- Hangs the right stencil arm from one rail block on a printer's beam.
- Datum: centre of the block's front face; outward is right.
- Block: four M5 threads, 36 wide by 32 high.
- Arm: butts against the hanger's front. Two M8 threads 14.5 outward, 101 and 127 down; two 5 mm dowels 7.5 and 21.5 outward, 114 down.
- An M6 adjusting screw pulls from the right, 36 down. A 6 mm pin, 63 down, points back into a slot that limits travel.
- The carriage hits a buffer on the inner side with up to 500 N.
- A stencil frame passes on the inner side, edge 30 from the centre, top 119 down; turned, it comes 12 closer.
- The arm's moment is about 17 N m. Indoor, 100 a year.

Six neighbours meet on this plate, so it is one flat 6061 profile, 60 x 182 x 16, milled and black anodised. Sixteen millimetres leave 5 mm of wall beside the M6 thread in the outer edge.

The buffer's M5 thread is in the inner edge at the height of the rail block's centre. The block runs free along the rail, so the adjusting screw, 36 lower, holds a 500 N hit. The two turn the plate in its own plane with 500 x 0.036 = 18 N m, which the block must take; a size 20 block bears about 200.

The turned frame comes to within 18 mm of the centre line. The foot is therefore cut back to 14 on that side and slopes out to full width above the frame; uncut, at 30, it would be struck.

One dowel has a round hole and the other a 7 x 5 slot, so the second only stops the arm from turning and small pitch errors do not jam it. The M8 heads are sunk 8.5 mm at the back, the block's screws 5.5 at the front.

Without its screw holes the plate could be fixed to neither block nor arm. For the block it has four 5.5 holes, 18 to each side of the datum and 16 above and below it, counterbored 9.5 x 5.5 from the front; for the arm, two 9 holes in line with its M8 threads, counterbored 14 x 8.5 from the back. In the middle of the thickness, an M6 thread 32 deep in the outer edge, 36 down, takes the adjusting screw, and an M5 thread 12 deep in the inner edge, level with the datum, takes the buffer. Both threads are drawn at their outside diameter; their tap drills, 5 and 4.2, go two pitches deeper.

The part in build123d (millimetres):

```python
"""Right hanger. The origin is on the centre line at the foot of the back face, 140 below the brief's datum; z is up, and the front faces -y."""

from build123d import *

BEAM_Y = 590
SLOT_Z = 1045
GUIDE_H = 30
CARRIAGE_Y = BEAM_Y - GUIDE_H
ARM_X = 290
HANGER_W, HANGER_T, HANGER_Z = 60, 16, (968, 1150)
HANGER_WAIST, ARM_DOWEL_PITCH = (14, 28, 54), 14  # the foot is cut back to pass a turned frame 40 thick
ARM_IN = 292
ARM_T = 25
ARM_Y = (85, CARRIAGE_Y - HANGER_T)
ARM_ROOT_Z = (970, 1018)
MINI_Z = 967
FACE_RAIL_Z, TRIM_X_Z = 1108, 1072  # heights of the rail block's centre and of the adjusting screw
BLOCK_HOLES = (36, 32)
PRESS = 0.02
UP = (0, 0, 1)
LEFT = (-1, 0, 0)
RIGHT = (1, 0, 0)
FRONT = (0, -1, 0)
BACK = (0, 1, 0)
CUT = Mode.SUBTRACT
STANDING = (Align.CENTER, Align.CENTER, Align.MIN)


def at(x=0, y=0, z=0, way=UP, across=None):
    """A place whose z axis points along way."""
    return Location(Plane((x, y, z), across or (BACK if abs(Vector(way).X) > 0.01 else RIGHT), way))


def row(pitch, count=2, middle=0):
    return [middle + pitch * (k - (count - 1) / 2) for k in range(count)]


def outline(corners, plane=Plane.XY):
    """A sketch through the corners; a third number rounds that corner."""
    with BuildSketch(plane) as sketch:
        Polygon(*[c[:2] for c in corners], align=None)
        for x, y, radius in (c for c in corners if len(c) == 3):
            fillet(sketch.vertices().sort_by_distance((x, y, 0))[0], radius)
    return sketch.sketch


def boss(diameter, length, *places, mode=Mode.ADD):
    with Locations(*places or [at()]):
        Cylinder(diameter / 2, length, align=STANDING, mode=mode)


def bore(diameter, depth, *places, lead_in=0):
    boss(diameter, depth, *places, mode=CUT)
    if lead_in:
        with Locations(*places or [at()]):
            Cone(diameter / 2 + lead_in, diameter / 2, lead_in, align=STANDING, mode=CUT)


def arm_dowels(side, y):
    """Places (x, y, z) of the dowels between arm and hanger, in the arm's frame."""
    return [(side * x, ARM_Y[1] - ARM_Y[0] + y, sum(ARM_ROOT_Z) / 2 - MINI_Z) for x in row(ARM_DOWEL_PITCH, 2, ARM_T / 2)]


side = 1

half, top, (waist, low, high) = HANGER_W / 2, HANGER_Z[1] - HANGER_Z[0], HANGER_WAIST
corners = [(half, 0), (half, top, 14), (-half, top, 14), (-half, high), (-waist, low, 10), (-waist, 0)]
inner, outer = [(x + side * (ARM_IN - ARM_X), z + MINI_Z - HANGER_Z[0]) for x, _, z in arm_dowels(side, 0)]
with BuildPart() as plate:
    extrude(outline([(side * c[0], *c[1:]) for c in corners][::side], Plane.XZ), amount=HANGER_T)
    bore(5, HANGER_T, at(outer[0], -HANGER_T, outer[1], BACK), lead_in=0.3)
    with BuildSketch(Plane.XZ):  # the second dowel only stops the arm from turning
        with Locations(inner):
            SlotOverall(7, 5)
    extrude(amount=HANGER_T, mode=CUT)
    if side > 0:
        bore(6 - PRESS, HANGER_T, at(0, 0, SLOT_Z - HANGER_Z[0], FRONT), lead_in=0.3)
    block_screws = [at(x, -HANGER_T, z, BACK) for x in row(BLOCK_HOLES[0]) for z in row(BLOCK_HOLES[1], 2, FACE_RAIL_Z - HANGER_Z[0])]
    bore(5.5, HANGER_T, *block_screws)
    bore(9.5, 5.5, *block_screws)
    arm_screws = [at(side * (ARM_IN - ARM_X + ARM_T / 2), 0, z, FRONT) for z in row(26, 2, sum(ARM_ROOT_Z) / 2 - HANGER_Z[0])]
    bore(9, HANGER_T, *arm_screws)
    bore(14, 8.5, *arm_screws)
    for d, pitch, depth, place in ((6, 1, 32, at(half, -HANGER_T / 2, TRIM_X_Z - HANGER_Z[0], LEFT)),  # adjusting screw
                                   (5, 0.8, 12, at(-half, -HANGER_T / 2, FACE_RAIL_Z - HANGER_Z[0], RIGHT))):  # buffer
        bore(d, depth, place)  # the thread, at its outside diameter
        bore(d - pitch, depth + 2 * pitch, place)  # its tap drill

result = plate.part
```
